A plug pair for the leg's wiring sits inside each hip arm of a walking exoskeleton, and this hatch closes the opening through which service staff reach it. Take a line from the hip axis, rising to the rear at 45 degrees: the opening runs from 89 to 115 mm along it and 19 mm to each side, in a wall 4 mm thick. Two M3 threads lie 95 mm out, 25 mm to each side. The arm's flat outer face starts 79 mm from the axis, and its edges lie about 38 mm above the line and 40 mm below. Inside that, a joint housing of 73 mm radius turns and rises past the face. The hatch meets knocks, sleeves and disinfectant wipes. Both arms together take 200 a year.

Nothing loads the hatch beyond knocks, so flat sheet is enough: 5052 aluminium, 1.5 mm thick, laser cut and anodised. With no bends and no countersinks it has no hand, and one piece turned over serves the other arm.

The inner edge is an arc of 78 mm radius about the hip axis. That keeps 5 mm from the turning housing at every hip angle and covers the edge of the arm's face by 1 mm. The outer end is straight at 120 mm, 5 mm beyond the opening. The long sides follow the arm's edges about 3 mm inside them, so they do not overhang it and catch a sleeve.

Two 3.4 mm holes take the M3 screws, and the corners have 2 mm radii.

CAD program (build123d, mm):

```python
"""Arm hatch."""

from build123d import *

LEAN = 10  # the back unit leans forward
DISC_R = 73
SHEET_T = 1.5
HUB = (-195, 72)  # axis of the pelvic beam
HUB_R = 50
HATCH_ANGLE, HATCH_END, HATCH_SCREW = 135, 120, (95, 25)  # over the leg's plug pair; along and across the arm
CLEARANCE = {2: 2.4, 2.5: 2.9, 3: 3.4, 4: 4.5, 5: 5.5, 6: 6.6, 8: 9}


def swung(point, degrees):
    return tuple(Vector(point).rotate(Axis.Z, degrees))[:2]


HATCH_HOLES = [swung((HATCH_SCREW[0], way * HATCH_SCREW[1]), HATCH_ANGLE) for way in (-1, 1)]
HUB_ON_ARM = Rot(0, 0, -LEAN) * Pos(*HUB)


def span(x0, x1, y0, y1, r=0, mode=Mode.ADD, at=Location()):
    """A rectangle by its sides, in the open sketch."""
    with Locations(at * Pos((x0 + x1) / 2, (y0 + y1) / 2)):
        RectangleRounded(x1 - x0, y1 - y0, r, mode=mode) if r else Rectangle(x1 - x0, y1 - y0, mode=mode)


def corners(sketch, inside=None):
    """The sharp corners of a sketch: all, or only the inside or outside ones."""
    found = []
    for face in sketch.faces():
        for vertex in face.vertices():
            at = Vector(vertex)
            ways = [edge % end * (1 - 2 * end) for edge in face.edges() for end in (0, 1) if (edge @ end - at).length < 1e-4]
            between = ways[0] + ways[-1]
            if between.length > 0.05 and inside != face.is_inside(at + between.normalized() * 0.05):
                found.append(vertex)
    return found


def arm_plan(inset=0):
    with BuildSketch() as plan:
        with BuildLine():
            top = ThreePointArc((-176, 153 - inset), (-93, 131 - 1.1 * inset), (-14, 64 - 1.5 * inset))
            low = ThreePointArc((-62, -4 + 1.6 * inset), (-108, 48 + 1.2 * inset), (-160, 66 + inset))
            Line(top @ 1, low @ 0)
            Line(low @ 1, top @ 0)
        make_face()
        Circle(DISC_R - inset)
        with Locations(HUB_ON_ARM):
            Circle(HUB_R - inset)
        fillet(corners(plan, inside=True), 12)
    return plan.sketch


with BuildPart() as hatch:
    with BuildSketch() as plan:
        add(arm_plan(3))
        span(0, HATCH_END, -60, 60, mode=Mode.INTERSECT, at=Rot(0, 0, HATCH_ANGLE))
        Circle(DISC_R + 5, mode=Mode.SUBTRACT)
        fillet(corners(plan, inside=False), 2)
        with Locations(*HATCH_HOLES):
            Circle(CLEARANCE[3] / 2, mode=Mode.SUBTRACT)
    extrude(amount=SHEET_T / 2, both=True)

result = hatch.part
```
